When an actuator's rod runs too far out, a narrow steel shoulder on its inner end has to land on a polyurethane bumper without cutting it; this part goes between them. The bumper, 70 mm outside, 52.2 inside and 12 thick, lies in a 78 mm bore on the rod's axis; the rod is 39.95 mm, and the shoulder is a flat ring from 40 to 44 mm diameter, with a 44 mm sleeve behind it. Body length is precious, a stall presses with 7,784 N, and an overrun may reach about 20 kN; 500 a year.

The shoulder ends at 44 mm and the bumper starts at 52.2, so the part is a ring that bends between them. The ring's hole leaves the shoulder's inner edge bare, so the lever runs from mid-contact, at 42.4 mm diameter, to mid-bumper: 9.35 mm. With 5 mm of thickness, the hoop stress at the recess is 6 × 20,000 × 9.35 / (2π × 5² × 22.5 × ln(38.85/22.5)) = 580 MPa, and about 230 MPa in a stall. That calls for heat-treated 42CrMo4, turned from hollow bar, parted off and faced parallel.

- A 45 mm recess, 3 mm deep, takes in the sleeve, so the ring's thickness costs only 2 mm of stroke. The remaining 2 mm rim sees 20,000 / (π × 45 × 2) = 71 MPa of shear.
- Outside, 77.7 mm leaves 0.15 mm a side in the bore. The 40.8 mm hole leaves 0.4 mm round the rod, so the bore centres the ring before it can touch the rod.
- The front is flat and covers the whole bumper, which is bonded to it.

The part in build123d (millimetres):

```python
"""Strike ring. Spreads the push of the rod's shoulder over the whole bumper, which is bonded on at z = 0."""

from build123d import *

EDGE = 0.5  # lead-in chamfer
STRIKE_D, STRIKE_T, STRIKE_BORE, STRIKE_RIM, STRIKE_RECESS_D = 77.7, 5, 40.8, 2, 45


def section(*corners):
    """The half section of a round piece about Z, from its corners: (diameter, z) or (diameter, z, chamfer)."""
    with BuildSketch(Plane.XZ) as half:
        with BuildLine():
            Polyline(*[(d / 2, z) for d, z, *_ in corners], close=True)
        make_face()
        for d, z, *broken in corners:
            if broken:
                chamfer(half.vertices().sort_by_distance((d / 2, z, 0))[0], broken[0])
    return half.sketch


with BuildPart() as ring:
    revolve(section(
        (STRIKE_BORE, 0, 0.2), (STRIKE_D, 0, EDGE), (STRIKE_D, -STRIKE_T, EDGE), (STRIKE_RECESS_D, -STRIKE_T, EDGE), (STRIKE_RECESS_D, -STRIKE_RIM), (STRIKE_BORE, -STRIKE_RIM, 0.2),
    ), Axis.Z)

result = ring.part
```
